One nut on top of each gripper finger pulls an M10 x 1 stud upward and so clamps the finger's rubber rim under a flat cap. Measured from the cap's top face, a washer 15 mm across and 0.3 mm thick lies under the nut, and the stud ends at 3.5 mm, where a stem with a 9 mm hexagon must seat on the stud's end without touching the nut. The rubber pushes back with about 380 N, in a clean, dry room; production takes 1,600 nuts a year.

Between washer and stem there is 3.2 mm, so the nut is 3 mm high and leaves 0.2 mm free. A standard M10 nut would be too tall. The countersink and the chamfer on the stud's end leave about two and a half turns of the fine thread, which carry 380 N with less than 10 MPa of shear, so brass is strong enough, and it won't gall on an aluminium stud.

It is turned, tapped and parted from hexagon bar. At 14 mm across flats, the bar's corners would stand at 16.2 mm; I turn them to 15.5 mm and break the edges, so the bearing face is 14.9 mm across and stays on the washer. One end of the thread is countersunk to start the nut easily on the stud. Chrome plating keeps the bright metal from tarnishing.

CAD program (CadQuery, mm):

```python
"""Lock nut. z = 0 is its underside, on the washer, 0.3 mm above the cap's top face."""

import math

import cadquery as cq

BREAK = 0.3  # lead-ins and broken edges
STUD_D = 10
NUT_AF, NUT_CORNERS, NUT_H = 14, 15.5, 3


def section(*points):
    """Half the section of a round piece, from (diameter, z) corners."""
    return cq.Workplane("XZ").polyline([(d / 2, z) for d, z in points]).close()


def hexagon(across_flats):
    return cq.Workplane("XY").polygon(6, across_flats / math.cos(math.pi / 6))


nut = (
    section((STUD_D, BREAK), (STUD_D + 2 * BREAK, 0), (NUT_CORNERS - 2 * BREAK, 0), (NUT_CORNERS, BREAK),
            (NUT_CORNERS, NUT_H - BREAK), (NUT_CORNERS - 2 * BREAK, NUT_H), (STUD_D, NUT_H))
    .revolve(360, (0, 0, 0), (0, 1, 0))
    .intersect(hexagon(NUT_AF).extrude(NUT_H))
)

result = nut
```
